This is one side of a four-sided floor frame for an outdoor turret, 640 mm square at the floor, 640 mm high, each side leaning in 16.4 degrees; 300 are needed a year. Measured up the slope from the floor, it joins the 3 mm side panels left and right by M8 bolts through their faces, 24 mm from the corner, at 20, 166, 322, 480 and 646 mm; a cap's skirt bolts to its front at 646 mm, 106 mm either side of the centre line, and a ballast tray behind it at 36 mm, on the centre line and 168 mm either side. When someone leans on the turret the whole 706 N of machine and ballast can stand on this side, which must also take ground pegs and let hands reach the tray.

The panel must stand up, tie two corners together and leave the tray within reach. I cut it from 3 mm 5052, which bends well, and fold both long edges back by 85.4 degrees, the turn from one side to the next when both lean 16.4 degrees. The flanges lie behind the neighbouring panels, so the corner bolts clamp flat sheet on flat sheet, and the folds stiffen the edges that carry the load down.

A window from 70 to 405 mm up the slope opens the way to the tray; its 52 mm corner radii avoid sharp corners in the loaded frame. At the floor, two feet turn in as tabs 26 mm wide, each with a 9 mm hole for a peg. No peg can be driven down through it in place: the tray's corner lies 44 mm above the tab, and the panel leans over it. So I choose pegs with an M6 threaded top, which go in first, 566 mm apart along this side and 576 mm from those of the opposite side, to stand 25 mm out of the ground. The holes leave them only 1.5 mm of play each way, so they are driven through a board drilled to these distances, each with a spare nut on its top to guard the thread. Board and spare nuts come off, the frame is lowered over the pegs, and nuts on 18 mm washers go on by hand through the openings in the tray's corners. I ask the turret's designer to add four pegs, eight nuts and four washers to its parts list. Between the feet the lower edge is raised to 23 mm, so uneven ground does not lift them. Edges that hands can meet are broken by 0.3 mm before folding. A bird emblem of three openings is cut in the same pass.

CAD program (build123d, mm):

```python
"""Folded panel."""

from math import acos, atan, cos, degrees, radians, sin, tan
from build123d import *

FOOTPRINT = 640
LEAN = 16.4
SHEET, BEND_R = 3, 3
EDGE_BREAK = 0.3  # on both faces of the blank, which is brushed before it is folded
PANEL_TOP, FOOT_W, FOOT_H = 660, 50, 23  # heights on a panel run up its slope, insets run in from the corner
FOOT_TAB, FOOT_HOLE = (26, 44), 24  # a folded panel's feet turn in on the floor, each with a hole for the M6 top of a ground peg, which is set before the frame; they stop short of the corner to let the punch by
FLANGE_INSET = 38
BOLT_INSET = 24
CAP_BOLT_INSET = 32
CORNER_BOLTS, CAP_BOLT_S, TRAY_BOLT_S, TRAY_BOLTS = (20, 166, 322, 480), 646, 36, (-168, 0, 168)
WINDOW_LOW, WINDOW_HIGH, WINDOW_INSET, WINDOW_R = 70, 405, 43, 52
BIRD_S, BIRD_TIP = 540, 0.2
BIRD = (  # wing, body and head: corners, with a point on each arc between them
    ((-51, 31), (-26, 22), (-4, 3), (-29, -9), (-55, -7), (-41, 10)),
    ((-56, -13), (-26, -14), (0, -1), (14, -7), (29, -8), (-12, -34)),
    ((4, 4), (25, 16), (47, 10), (28, -2)),
)
CLEAR = {3: 3.4, 4: 4.5, 5: 5.5, 8: 9}


def rounded(corners):
    """A face through corners (x, y, radius)."""
    face = Face(Wire.make_polygon([c[:2] for c in corners]))
    for x, y, radius in corners:
        if radius:
            face = face.fillet_2d(radius, [face.vertices().sort_by_distance((x, y, 0))[0]])
    return face if face.normal_at().Z > 0 else -face


def mirrored(half):
    """The corners of an outline that is symmetric about y, from those of its right half."""
    return [*half, *((-x, y, r) for x, y, r in reversed(half))]


def leaf(outline, brushed, root=None):
    """A flat of sheet under z = 0. If it is brushed, its edges are broken, but for screw holes and a root at this y."""
    with BuildPart() as sheet:
        extrude(outline, amount=SHEET, dir=(0, 0, -1))
        if brushed:
            chamfer([edge for face in sheet.faces().filter_by(Plane.XY) for edge in face.edges()
                     if round(edge.center().Y, 3) != root and not (edge.is_closed and edge.radius < CLEAR[8])], EDGE_BREAK)
    return sheet.part


def folded(web, folds=(), brushed=True):
    """A sheet under z = 0 whose flanges fold down. A fold is its place on the web's edge (y outward), its length, its angle and the flange."""
    axis = Axis((0, 0, -SHEET - BEND_R), (-1, 0, 0))
    with BuildPart() as sheet:
        add(leaf(web, brushed))
        for place, length, angle, flange in folds:
            edge = Face(Wire.make_polygon([(-length / 2, 0, 0), (length / 2, 0, 0), (length / 2, 0, -SHEET), (-length / 2, 0, -SHEET)]))
            add([place * Solid.extrude(edge, (0, -EDGE_BREAK, 0)), place * Solid.revolve(edge, angle, axis), place * leaf(flange, brushed, root=0).rotate(axis, angle)])
    return sheet.part


def setback(angle):
    """From the sharp outer corner of a fold to where the bend begins."""
    return (BEND_R + SHEET) * tan(radians(angle / 2))


SIN_LEAN, COS_LEAN = sin(radians(LEAN)), cos(radians(LEAN))
EDGE_SLANT = atan(SIN_LEAN)  # of a panel's edge, in the panel
CORNER_ANGLE = degrees(acos(SIN_LEAN**2))
PANEL_LOW = SHEET * SIN_LEAN / COS_LEAN  # the inner edge stands on the floor
TAB_S, FOOT_X = setback(90 + LEAN), FOOTPRINT / 2 - FOOT_W


def half_width(s):
    return FOOTPRINT / 2 - s * SIN_LEAN


def panel_bolts(plain):
    """Across and up the slope: the cap's bolts, the tray's, and on a plain panel the corners'."""
    rows = [(s, BOLT_INSET) for s in (CAP_BOLT_S, *CORNER_BOLTS)] if plain else [(CAP_BOLT_S, CAP_BOLT_INSET)]
    return [(side * (half_width(s) - inset), s) for s, inset in rows for side in (-1, 1)] + [(x, TRAY_BOLT_S) for x in TRAY_BOLTS]


def window():
    return rounded(mirrored([(half_width(s) - WINDOW_INSET, s, WINDOW_R) for s in (WINDOW_LOW, WINDOW_HIGH)]))


def panel_web(inset, plain, screws=()):
    tab, relief = FOOT_X + FOOT_TAB[0], TAB_S + SHEET / 2 + 1
    foot = [(FOOT_X + 2, PANEL_LOW, 2)] if plain else [(FOOT_X, TAB_S, 0), (tab, TAB_S, 0), (tab, relief, 1), (tab + SHEET, relief, 1), (tab + SHEET, PANEL_LOW, 1)]
    with BuildSketch() as web:
        add(rounded(mirrored([(FOOT_X - 4, FOOT_H, 2), *foot, (half_width(PANEL_LOW) - inset, PANEL_LOW, 2 * plain), (half_width(PANEL_TOP) - inset, PANEL_TOP, 2 * plain)])))
        add(window(), mode=Mode.SUBTRACT)
        for points in BIRD:
            arcs = [Edge.make_three_point_arc(points[k], points[k + 1], points[(k + 2) % len(points)]) for k in range(0, len(points), 2)]
            opening = Face(Wire(arcs))
            add(Pos(0, BIRD_S) * opening.fillet_2d(BIRD_TIP, opening.vertices()), mode=Mode.SUBTRACT)
        with Locations(*panel_bolts(plain)):
            Circle(CLEAR[8] / 2, mode=Mode.SUBTRACT)
        for screw_hole in screws:
            with Locations(screw_hole):
                Circle(CLEAR[4] / 2, mode=Mode.SUBTRACT)
    return web.sketch


def folded_panel_sheet(screws=()):
    """Both edges fold back and lie behind the plain panels; both feet fold in."""
    inset = (SHEET / sin(radians(CORNER_ANGLE)) + setback(CORNER_ANGLE)) / cos(EDGE_SLANT)
    begins = SHEET / tan(radians(CORNER_ANGLE)) + setback(CORNER_ANGLE)
    low, middle, (tab_w, tab_l) = PANEL_LOW + SHEET, (PANEL_LOW + SHEET + PANEL_TOP) / 2, FOOT_TAB
    length, folds, tabs = (PANEL_TOP - low) / cos(EDGE_SLANT), [], []
    for side in (-1, 1):
        def spot(s, e):
            return -side * ((s - middle) / cos(EDGE_SLANT) + (e - inset) * sin(EDGE_SLANT)), e * cos(EDGE_SLANT) - begins

        with BuildSketch() as flange:
            add(rounded([(side * length / 2, 0, 0), (*spot(low, FLANGE_INSET), 3), (*spot(PANEL_TOP, FLANGE_INSET), 3), (-side * length / 2, 0, 0)]))
            with Locations(*[spot(s, BOLT_INSET) for s in (*CORNER_BOLTS, CAP_BOLT_S)]):
                Circle(CLEAR[8] / 2, mode=Mode.SUBTRACT)
        folds.append((Pos(side * (half_width(middle) - inset), middle) * Rot(0, 0, side * (degrees(EDGE_SLANT) - 90)), length, CORNER_ANGLE, flange.sketch))
        with BuildSketch() as tab:
            add(rounded(mirrored([(tab_w / 2, 0, 0), (tab_w / 2, tab_l, 3)])))
            with Locations((0, FOOT_HOLE)):
                Circle(CLEAR[8] / 2, mode=Mode.SUBTRACT)
        tabs.append((Pos(side * (FOOT_X + tab_w / 2), TAB_S) * Rot(0, 0, 180), tab_w, 90 + LEAN, tab.sketch))
    return panel_web(inset, False, screws), folds + tabs


result = folded(*folded_panel_sheet())
```
